The rocking arm of a mobile robot turns on a loose-fitting pin. Something has to keep that pin from creeping out or turning, and still let a fitter remove it.

- The pin is 20 mm in diameter. Its end lies flush with the outer face of a steel lug and has an M6 thread in its centre.
- The lug has a second M6 thread, 28 mm forward of the pin's centre at the same height. Its top edge is 18 mm above the pin's centre.
- Under load the lugs grip the pin; what is left is shaking, taken as 50 N along the pin either way.
- A tyre turns 75 mm from the pin's centre.
- Dry, dusty halls; 600 a year.

One flat plate over both threads does the job. I cut it by laser from 3 mm S235 and zinc it against rust; it needs no bend and no machining.

It is a slot shape, 52 mm long and 24 mm wide, with two 6.6 mm holes at 28 mm. The round end covers the 20 mm pin and 2 mm of the lug around it, so the pin can't slip inward. The second screw holds it against moving outward, and the clamped plate stops it from turning.

Pushed outward, the plate bends at the second screw: 50 × 28 / (17.4 × 3² / 6) = 54 MPa, well below yield. At 12 mm above the centre it stays within the lug's 18. Two screws free the pin.

CAD program (CadQuery, mm):

```python
"""Pin keeper. Screwed to the pin and to the outer lug, it keeps the pin from sliding and turning."""

import cadquery as cq

CLEAR = {3: 3.4, 4: 4.5, 5: 5.5, 6: 6.6, 8: 9}
KEEPER_T = 3
KEEPER_W = 24
KEEPER_SCREWS = [(0, 0), (28, 0)]

keeper = (
    cq.Workplane("XY")
    .center(KEEPER_SCREWS[1][0] / 2, 0)
    .slot2D(KEEPER_SCREWS[1][0] + KEEPER_W, KEEPER_W)
    .extrude(KEEPER_T)
    .faces(">Z")
    .workplane(origin=(0, 0, KEEPER_T))
    .pushPoints(KEEPER_SCREWS)
    .hole(CLEAR[6])
)

result = keeper
```
